- Back end of a sealed motor housing on an underwater vehicle, where the motor's cable comes in.
- Housing: 35 mm outside; a 32 mm seal bore 6 mm deep at its mouth, then an M31 × 1 thread to 13.5 mm.
- Cable: 6.5 mm, held by a gland with an M12 × 1.5 thread 8 mm long and a 15 mm hexagon that seals on a flat face.
- The motor's plug ends 22 mm inside the mouth, and the cable needs slack there.
- Sea water at 10 bar; the vehicle can brush against nets and walls.
- 120 a year.

One turned piece closes the housing and holds the gland. It screws in with M31 × 1 behind an O-ring on a 31.9 mm land, so the thread stays dry. The 35 mm shoulder takes the 800 N that the sea puts on the 32 mm bore.

The gland needs 8 mm of thread and a flat face. I give it 10 mm of M12 × 1.5, ending in a 19 mm face that covers the hexagon's corners. From there the outside rounds off to 35 mm on an 8 mm radius, which leaves no edge to catch a net.

A smooth cap would have nothing for a spanner to hold: tightening the gland draws it hard onto its shoulder, and a hand on the rim may not turn it out again. So I drill two blind holes in the 35 mm rim, opposite each other, 3 mm across, 3 mm deep and centred 2 mm from the shoulder, for a hook spanner with a pin. They leave 2.5 mm of wall to the 24 mm bore.

The skirt is bored to 24 mm, and the bore runs 2 mm past the shoulder, so the cable's slack has room behind the motor's plug. About 2.7 mm of wall is left at the thread's relief.

Aluminium 6061-T6, anodised and painted, matches the light duty.

The part in OpenSCAD (millimetres):

```openscad
// Motor cap.

$fn = 96;
eps = 0.01;

GLAND_DEPTH = 1.25;
GLAND_WIDTH = 2;
PLUG_LENGTH = 12;
RING_AT = 2.5;

BELL_D = 35;
JOINT_SEAL = 32;

land = JOINT_SEAL - 0.1;
root = JOINT_SEAL - 2 * GLAND_DEPTH;
plug_thread = 31;
relief = plug_thread - 1.5;
bore = 24;
cap_thread = 12;
top = 12;
top_d = 19;
round_r = 8;
chamfer = 0.3;
thread_chamfer = 0.7;
pin_d = 3;
pin_depth = 3;

module half_section() {
    polygon(concat(
        // a sealed screw-in end: fine thread, relief, land with an O-ring groove
        [
            [plug_thread / 2 - thread_chamfer, -PLUG_LENGTH],
            [plug_thread / 2, -PLUG_LENGTH + thread_chamfer],
            [plug_thread / 2, -7],
            [relief / 2, -7],
            [relief / 2, -5],
            [land / 2 - chamfer, -5],
            [land / 2, -5 + chamfer],
            [land / 2, -RING_AT - GLAND_WIDTH / 2],
            [root / 2, -RING_AT - GLAND_WIDTH / 2],
            [root / 2, -RING_AT + GLAND_WIDTH / 2],
            [land / 2, -RING_AT + GLAND_WIDTH / 2],
            [land / 2, 0]
        ],
        // bell with its rounded shoulder
        [
            [BELL_D / 2 - chamfer, 0],
            [BELL_D / 2, chamfer]
        ],
        [for (i = [0 : $fn / 4]) let (a = i * 360 / $fn)
            [top_d / 2 + round_r * cos(a), top - round_r + round_r * sin(a)]],
        // threaded hole and bore
        [
            [cap_thread / 2 + chamfer, top],
            [cap_thread / 2, top - chamfer],
            [cap_thread / 2, 2],
            [bore / 2, 2],
            [bore / 2, -PLUG_LENGTH + chamfer],
            [bore / 2 + chamfer, -PLUG_LENGTH]
        ]
    ));
}

difference() {
    rotate_extrude() half_section();

    // the holes take a hook spanner's pin
    for (s = [-1, 1])
        translate([0, s * (BELL_D / 2 + eps), 2])
            rotate([s * 90, 0, 0])
                cylinder(d = pin_d, h = pin_depth + eps);
}
```
